Between a robot's touch screen and the plastic bezel round it there is a gap, and it needs a seal against dust, light and wet fingers.

The screen's glass is 229 × 149 mm with 5 mm corners. Its visible area, 217 × 136 mm, lies in the middle and must stay free. The bezel's opening is 220 × 138 mm with 7 mm corners, on the same centre, and its rim, about 2.5 mm wide, stands 2 mm off the glass. That gap can vary by a few tenths from one head to the next.

The seal must not press hard enough to disturb the touch glass, and it has to stay in place while the bezel is fitted from the front. Plan for 1,000 a year.

The gap varies, and the glass tolerates little pressure, so the seal should be soft and thicker than the gap. Foam 3 mm thick is squeezed by a third in the 2 mm gap, and still touches both sides if the gap opens by a few tenths.

Its outer edge follows the glass, so the fitter lines it up by eye. The inner edge follows the bezel's opening, 220 × 138 mm, which keeps it out of sight and clear of the visible area. That leaves a frame 4.5 mm wide at the sides and 5.5 mm above and below, wider than the bezel's rim, so a small misplacement does no harm.

An adhesive back holds it on the glass during assembly. One steel-rule die cuts both edges together.

CAD program (CadQuery, mm):

```python
"""Screen gasket. Squeezed by a third between the display's glass and the bezel"""

import cadquery as cq

SCREEN_W = 217
SCREEN_H = 136
DISPLAY_W = 229
DISPLAY_H = 149
DISPLAY_R = 5
GASKET_T = 3
OPENING_W = SCREEN_W + 3
OPENING_H = SCREEN_H + 2
OPENING_R = 7

opening = (
    cq.Workplane("XY")
    .rect(OPENING_W, OPENING_H)
    .extrude(GASKET_T)
    .edges("|Z")
    .fillet(OPENING_R)
)

gasket = (
    cq.Workplane("XY")
    .rect(DISPLAY_W, DISPLAY_H)
    .extrude(GASKET_T)
    .edges("|Z")
    .fillet(DISPLAY_R)
    .cut(opening)
)

result = gasket
```
